We need the rear cross-beam of a flapping drone's frame, 5 a year. It holds two flanged ball bearings, 4 x 8 x 3 mm, one for each wing's rocking shaft. Their centres lie 44 mm left and right of the middle, at height zero. The 0.6 mm flanges go on the rear face.

Two upright side plates carry the beam. Their inner faces are 16 mm apart and their outer faces 20 mm; they will be slotted from above to suit your section. A deck is glued across the top, with its underside at height 10 mm.

Once a beat, about 4.5 times a second, each shaft pushes its bearing forward with up to 48 N. Radial loads are light. If a bearing moves 2 mm forward, the shaft's front bearing leaves its seat. Moving parts leave you 2.1 mm ahead of and behind the beam's middle plane.

The thrust bends the beam across its thickness, so thickness matters most. I choose 3 mm 7075 sheet. At the side plate the section is 11 mm high and the lever 34 mm, so 48 N give 6 x 48 x 34 / (11 x 9) = 99 MPa, before the local rise at the corners. I estimate 0.8 mm of movement. In 2 mm sheet it would be 3.4 times as much, about 2.7 mm, and the front bearing would come out.

The bending moment falls toward the bearings, so the arms taper to 4.7 mm, where the eyes' fillets begin. The eyes have 6 mm radius, which leaves 2 mm round each bearing. The beam drops into the side plates with its whole section, as half-laps would cut it where it is bent most. Two lugs below straddle the plates and centre it, with 0.1 mm a side.

The outline is laser-cut. Both seats are drilled and reamed in one jig to 7.99 mm, with a lead-in at the rear.

The part in build123d (millimetres):

```python
"""Rear bulkhead. A tapered beam, x up and y across, let into the side plates with its whole section; two lugs straddle them and centre it.
Its bearings' flanges, on the rear face at -z, hold the wings' rocking shafts against their forward thrust."""

from math import atan2, cos, degrees, dist, radians, sin, tan
from build123d import *

def polar(length, angle, start=(0, 0)):
    return (start[0] + length * cos(radians(angle)), start[1] + length * sin(radians(angle)))


def heading(a, b):
    return degrees(atan2(b[1] - a[1], b[0] - a[0]))


BOARD = 2
GLUE = 0.05  # a side, in slots and sockets
SEAT = 0.02
METAL_SEAT = 0.01  # for a ball bearing in aluminium, N7
SHAFT_BEARING = (4, 8, 3, 9.2)
LEAD_IN = 0.3
GAP = 8  # from the middle to the inside of each side plate
SIDE = GAP + BOARD
DECK = 10
REAR_THICK = 3
REAR_LUG = (3.5, 2)
REAR_FOOT, REAR_ROOT, REAR_NECK, REAR_EYE = -1, 11, 4, 6  # its lower edge, where its taper starts, the height that the taper would reach inside the eyes, and the eyes' radius
CROSS_Y = 44
CROSS_SEATS = [(SHAFT_BEARING, (0, s * CROSS_Y)) for s in (1, -1)]


def figure(runs):
    """A face from its runs of outline in turn: two points are a line, three an arc."""
    edges = [Edge.make_line(*run) if len(run) == 2 else Edge.make_three_point_arc(*run) for run in runs if dist(run[0], run[-1]) > 1e-6]
    face = Face(Wire(edges))
    return Sketch([face if face.normal_at().Z > 0 else -face])


def outline(*corners):
    """A polygon; a corner given as (x, y, r) is rounded."""
    bends = []
    for before, (x, y, *r), after in zip(corners[-1:] + corners[:-1], corners, corners[1:] + corners[:1]):
        back, on = heading((x, y), before), heading((x, y), after)
        half = ((on - back + 180) % 360 - 180) / 2
        radius, slope = r[0] if r else 0, radians(abs(half))
        bends.append([polar(radius / tan(slope), back, (x, y)), polar(radius / sin(slope) - radius, back + half, (x, y)), polar(radius / tan(slope), on, (x, y))])
    return figure([run for bend, following in zip(bends, bends[1:] + bends[:1]) for run in (bend, [bend[2], following[0]])])


def mirrored(*half):
    """The corners of a figure that is symmetric about its x axis, from those of one half."""
    return [*half, *[(x, -y, *r) for x, y, *r in half[::-1] if y]]


def lead_in(d, mouth, way):
    with Locations(Plane(mouth, z_dir=way)):
        Cone(d / 2 + LEAD_IN, d / 2 - LEAD_IN, 2 * LEAD_IN, align=(Align.CENTER, Align.CENTER, Align.MIN), mode=Mode.SUBTRACT)


def plate(sketch, thickness, *seats, faces=(1,), tight=SEAT):
    """A flat piece, centred on z = 0. Its bearings go in from those faces."""
    with BuildPart() as piece:
        extrude(sketch.sketch, thickness / 2, both=True)
        for kind, centre in seats:
            drill(kind[1] - tight, (*centre, -thickness), (0, 0, 1), 2 * thickness)
            for face in faces:
                lead_in(kind[1] - tight, (*centre, face * thickness / 2), (0, 0, -face))
    return piece.part


def barrel(d, start, way, length, mode=Mode.ADD):
    with Locations(Plane(start, z_dir=way)):
        Cylinder(d / 2, length, align=(Align.CENTER, Align.CENTER, Align.MIN), mode=mode)


def drill(d, start, way, depth, point=False):
    barrel(d, start, way, depth, Mode.SUBTRACT)
    if point:
        with Locations(Plane(Vector(start) + Vector(way) * depth, z_dir=way)):
            Cone(d / 2, 0, 0.3 * d, align=(Align.CENTER, Align.CENTER, Align.MIN), mode=Mode.SUBTRACT)


(high, wide), flank, neck = REAR_LUG, SIDE + 2 * GLUE, CROSS_Y - REAR_EYE + 2  # cut by laser, with twice a routed slot's play
lug = [(REAR_FOOT, flank, 2), (REAR_FOOT - high, flank, 0.8), (REAR_FOOT - high, flank + wide, 0.8), (REAR_FOOT, flank + 2 * wide, 3)]
with BuildSketch() as sketch:
    add(outline(*mirrored(*lug, (-REAR_NECK / 2, neck), (REAR_NECK / 2, neck), (DECK, REAR_ROOT, 4))))
    with Locations((0, CROSS_Y), (0, -CROSS_Y)):
        Circle(REAR_EYE)
    fillet([v for v in sketch.vertices() if 0 < abs(v.Y) - (CROSS_Y - REAR_EYE) < 2], 2)

result = plate(sketch, REAR_THICK, *CROSS_SEATS, faces=(-1,), tight=METAL_SEAT)
```
